Sizes in mm, from the upright pivot axis.
- Pull handle of a hot-swap power module: folds flat across the module's face, to the right, and swings 90° to point at the user. It must stop at both ends.
- Two posts, 30 apart along the axis, 7 across. Each has a central slot 2.4 wide, which also holds a spring washer 0.4 high when squeezed, on the outer side.
- Slot floor 3.15 behind the axis; module face 8 behind. A post reaches 3.5 to the right and 3 forward, with the corner between bevelled.
- Pivot pins: 2 mm rivets.
- Folded, it may reach 42 to the right and 17 forward, and must let a fan blow past.
- Load: 150 N straight pull by a hooked finger.
- 30,000 a year, handled with bare hands.

An open U of round rod blocks little air and is kind to fingers. I bend it from 6 mm mild steel rod, S235, then polish and chrome it.

The legs are 29.6 apart, so each flat end lies on the inner side of its slot and leaves 0.4 for the washer. The bar is 26 from the pivot, which leaves 31 between it and the face when swung out. As a beam on two ends it sees 150 × 29.6 / 4 / 21.2 = 52 MPa, far below the steel's yield.

The ends are milled to tangs 2 thick with a 2.1 hole. The full rod begins 4.2 from the axis, clear of the post's 3.5. One rear corner of each tang is rounded to pass the slot's floor as the handle swings. The flats beside it stay square and meet the floor two to three degrees past each end: the stops need no extra piece.

Both bends have a 7 mm centre radius, so one tool makes them.

The model, in CadQuery:

```python
"""Handle. Origin on the pivots' axis, midway between them."""

import math

import cadquery as cq

FAN_PITCH = 30
ROD, HANDLE_REACH, HANDLE_R = 6, 26, 7
TANG, TANG_SHOULDER = 2, 4.2
WAVE_GAP = 0.4  # a wave washer, 0.5 to 1 high when free, is squeezed beside each tang and holds the handle where it is put
HANDLE_SPAN = FAN_PITCH - WAVE_GAP
RIVET_HOLE = 2.1

leg, tip = HANDLE_SPAN / 2, -ROD / 2
path = (
    cq.Workplane("XZ")
    .moveTo(tip, leg)
    .lineTo(HANDLE_REACH - HANDLE_R, leg)
    .tangentArcPoint((HANDLE_REACH, leg - HANDLE_R), relative=False)
    .lineTo(HANDLE_REACH, HANDLE_R - leg)
    .tangentArcPoint((HANDLE_REACH - HANDLE_R, -leg), relative=False)
    .lineTo(tip, -leg)
)
handle = cq.Workplane("YZ", origin=(tip, 0, leg)).circle(ROD / 2).sweep(path)

tang_sides = (
    cq.Workplane("XY")
    .pushPoints([(tip, 0, z + side * (TANG + ROD) / 2) for z in (leg, -leg) for side in (1, -1)])
    .box(TANG_SHOULDER - tip, ROD, ROD, centered=(False, True, True))
)
handle = handle.cut(tang_sides)

# the tangs' rear corners are round, to pass the slots' floors
mid = ROD / 2 * math.sqrt(0.5)
rear_corners = (
    cq.Workplane("XY")
    .moveTo(-ROD / 2, 0)
    .lineTo(-ROD / 2, ROD / 2)
    .lineTo(0, ROD / 2)
    .threePointArc((-mid, mid), (-ROD / 2, 0))
    .close()
    .extrude(leg + ROD, both=True)
)
rivet_holes = cq.Workplane("XY").circle(RIVET_HOLE / 2).extrude(leg + ROD, both=True)

result = handle.cut(rear_corners).cut(rivet_holes)
```
